- One M6 screw holds down the lid of an outdoor robot. This piece goes under its head, passes the force on to a metal post below the lid, and keeps the hole watertight.
- Datum: the lid's top face at the screw.
- Lid: 2.5 mm of ASA with a 10.5 mm hole.
- Post: 15.9 mm across, its top against the lid's underside, with an M6 thread.
- Rubber seal on top of the lid: 10.2 mm bore, 22 mm outside, 3 mm thick; it should be squeezed to 2.4 mm.
- Under the screw's head lies a 10 mm sealing ring.
- Opened often, by people in a hurry. Irrigation from above.
- 50 a year.

If the screw pressed on the lid alone, every mechanic would squeeze the rubber differently and the ASA could crack. So the washer has a neck that lands on the post. At 4.9 mm, the lid's 2.5 plus 2.4 of rubber, it stops the screw at the right squeeze each time.

The neck is 10 mm across, which fits the lid's hole and centres the seal; its end is chamfered to find the hole quickly. The bore is 6.6 mm.

The flange is 24 mm across, so it covers the 22 mm seal. Its top falls from 2 mm at the middle to 0.6 mm at the edge and sheds water. A flat of 12 mm remains for the sealing ring under the screw's head.

It is a small round part, turned complete from 6061-T6 bar, then tumbled and anodised against weather.

CAD program (CadQuery, mm):

```python
"""Lid washer. z = 0 is the flange's underside, 2.4 above the lid's top face when the seal is squeezed."""

import cadquery as cq

CLEAR = {3: 3.4, 4: 4.5, 5: 5.5, 6: 6.6}  # clearance drills
SQUEEZE = 0.8
LID_WALL = 2.5

LID_SEAL_T = 3
LID_NECK = LID_WALL + SQUEEZE * LID_SEAL_T  # seats on the post, and so sets the squeeze of the washer's seal
LID_WASHER = [(4.5, -LID_NECK), (5, 0.5 - LID_NECK), (5, 0), (12, 0), (12, 0.6), (6, 2)]

result = (
    cq.Workplane("XZ")
    .polyline([(CLEAR[6] / 2, LID_WASHER[0][1]), *LID_WASHER, (CLEAR[6] / 2, LID_WASHER[-1][1])])
    .close()
    .revolve(360, (0, 0, 0), (0, 1, 0))
)
```
